Between the steel teeth that grip a water tube and the O-ring that seals it, we need a ring that keeps the two apart. Depths are from the outer face of the tube's release sleeve at rest, which stands 4.6 mm out of the socket's mouth.

The socket is 40 mm across down to a floor at 16 mm, where the O-ring's groove opens, 34.1 mm wide. The O-ring has a 3 mm cord. The tube is 28.58 mm and arrives from the mouth, not always centred.

The toothed ring is 0.25 mm strip, 39.7 mm outside, with its back face at 9.65 mm. It must be clamped flat, or its teeth lose their spring. They bend away at a radius of 18.2 mm and slant 40° inward and deeper, to tips at about 14 mm radius. To free the tube, a sleeve pushes the teeth deeper with up to 145 N; something must back them before they are overbent. Wet, up to 80 °C; 200,000 a year.

This ring does four jobs, and all of them are plain turned shapes, so one acetal moulding without undercuts covers them.

Its front carries a flat land 1.6 mm wide, from the 39.7 mm outside in to 18.25 mm radius. That reaches the teeth's bends, so the clamped rim has nothing to tilt over. From the land a 45° cone runs down to a 28.9 mm throat at 13.45 mm depth. The cone guides an off-centre tube to the middle. It is also 5° steeper than the free teeth, so it lets them spread and then supports them.

The 28.9 mm bore clears the tube by 0.16 mm a side and continues to 16 mm depth. There the back face rests on the socket's floor and closes the O-ring's groove. Behind a 2.5 mm rim, the outside steps down and tapers to 36.6 mm. The gate must be trimmed flush, as the rim has only 0.15 mm of play a side.

CAD program (FreeCAD, mm):

```python
"""Protection ring. Its land carries the grab ring's rim. Its cone leads the tube in, and backs the spread teeth before they are overbent."""

import FreeCAD as App
import Part
from FreeCAD import Vector

EDGE = 0.2
SOCKET_D = 42
NOSE_WALL = 1
SOCKET_BORE = SOCKET_D - 2 * NOSE_WALL
GLAND_FRONT = 16
GUIDE_D = 28.9
RING_D = SOCKET_BORE - 0.3  # the socket's bore centres the grab ring and this ring
GRAB_AT = 9.4
GRAB_T = 0.25
GUARD_BACK_D, GUARD_RIM, GUARD_LAND, GUARD_THROAT = 36.6, 2.5, 1.6, 13.45  # the land reaches to the teeth's bends, so the rim can't tilt

front, bore = GRAB_AT + GRAB_T, GUIDE_D / 2
corner = Vector(GUARD_BACK_D / 2 + 2 * EDGE, 0, front + GUARD_RIM)
section = Part.Face(Part.makePolygon([
    Vector(bore, 0, GUARD_THROAT), Vector(RING_D / 2 - GUARD_LAND, 0, front), Vector(RING_D / 2, 0, front),
    Vector(RING_D / 2, 0, front + GUARD_RIM), corner, Vector(GUARD_BACK_D / 2, 0, GLAND_FRONT),
    Vector(bore, 0, GLAND_FRONT), Vector(bore, 0, GUARD_THROAT),
]))
ring = section.revolve(Vector(0, 0, 0), Vector(0, 0, 1), 360)
root = [e for e in ring.Edges if len(e.Vertexes) == 1 and e.Vertexes[0].Point.isEqual(corner, 1e-4)]
ring = ring.makeFillet(2 * EDGE, root)

result = ring
Part.show(result)
```
